Please design the pawl of a thumb-driven repeating pipette. It pushes a rack down by whole teeth and clicks back over them on the return. Measure from its pivot; the rack is in front.

- **Carrier:** a 1.5 mm pin across a 3.2 mm slit, with a web 5.3 mm behind the pivot and a roof 6 mm above.
- **Spring:** 2.8 mm across, pushing forward from the web 5.5 mm below the pivot. It is 3.9 mm long with the pawl folded back.
- **Rack:** 1 mm pitch, crests 4.9 mm and roots 5.55 mm in front. The flat tooth top to be pushed is 16.5 mm down. Above it are 0.3 mm of bare root, then the next tooth's underside, rising at 40° toward its crest.
- **Sleeve:** between strokes a bore of 9.7 mm radius, centred 6.8 mm behind the pivot, holds the nose off the rack.

A blocked nozzle puts 22 N on the nose. Allow 3° of extra swing toward the rack for play. Duty is 500 strokes a day at 15 to 40 °C; yearly need 20,000.

Every stroke drags the nose over teeth, up to 500 times a day, so the pawl is 420 stainless, hardened. A single outline, 3 mm thick throughout, suits metal injection moulding.

The nose reaches 5.45 mm forward. That gives it 0.55 mm of tooth, and the spring can take it the last 0.1 mm to the root. Its flat underside meets the tooth's flat top. The tip is 0.15 mm thick, to enter the 0.3 mm root, and thickens at 22°, which clears the 40° flank above.

With 22 N at the very tip, the worst section is 0.37 mm back and 0.3 mm thick: 22 × 0.37 / (3 × 0.3²/6) = 181 MPa, which hardened 420 carries easily.

Because the pivot lies behind the nose, load draws the pawl into the tooth. The heel stands 0.26 mm off the web when the nose is in, which leaves the 3° of extra swing. A 3.1 mm pocket locates the spring, and the pivot hole is 1.56 mm, to turn freely on the pin.

The model, in FreeCAD:

```python
"""Pawl. Drawn as it stands in a tooth; its heel meets the carrier's web only after the overtravel."""

from math import radians, tan

import FreeCAD as App
import Part
from FreeCAD import Vector

PAWL_Y, PAWL_W, NOSE_DROP, PAWL_SEAT, RAMP, RAMP_ANGLE = -6.8, 3, 16.5, 5.5, 3.5, 22
PAWL_SWING, PAWL_OVER = 9.1, 3  # into a tooth, and on from there to take up the play of rack, sleeve and carrier
WEB_Y = -1.5
ROOT_Y = -12.35
TOOTH_LAND = 0.15
SMALL_SPRING = dict(wire=0.3, outer=2.8, active_coils=4, free_length=5.9, fitted_length=3.9)
PAWL_HOLE_R = 0.78


def lean(height, angle):
    return height * tan(radians(angle))


nose, heel = ROOT_Y + 0.1 - PAWL_Y, WEB_Y - PAWL_Y - lean(5, PAWL_OVER)
ramp = (nose + RAMP, -NOSE_DROP + TOOTH_LAND + lean(RAMP, RAMP_ANGLE))
outline = [(nose, -NOSE_DROP), (-0.8, -NOSE_DROP), (0.6, -14.5), (1.6, -3), (2.4, 1), (heel, 3), (heel, 5), (2, 5), (0, 4), (-1.9, 1.2), (-1.9, -2), ramp, (nose, TOOTH_LAND - NOSE_DROP)]
seat = WEB_Y - SMALL_SPRING["fitted_length"] - PAWL_Y

profile = Part.makePolygon([Vector(-PAWL_W / 2, y, z) for y, z in outline + outline[:1]])
pawl = Part.Face(profile).extrude(Vector(PAWL_W, 0, 0))

# spring seat, square to the spring while the pawl is folded back
seat_h = SMALL_SPRING["outer"] + 0.3
pocket = Part.makeBox(2 * PAWL_W, 3, seat_h, Vector(-PAWL_W, seat, -PAWL_SEAT - seat_h / 2))
pocket.rotate(Vector(0, 0, 0), Vector(1, 0, 0), -PAWL_SWING)

hole = Part.makeCylinder(PAWL_HOLE_R, 2 * PAWL_W, Vector(-PAWL_W, 0, 0), Vector(1, 0, 0))

result = pawl.cut(pocket).cut(hole)
Part.show(result)
```
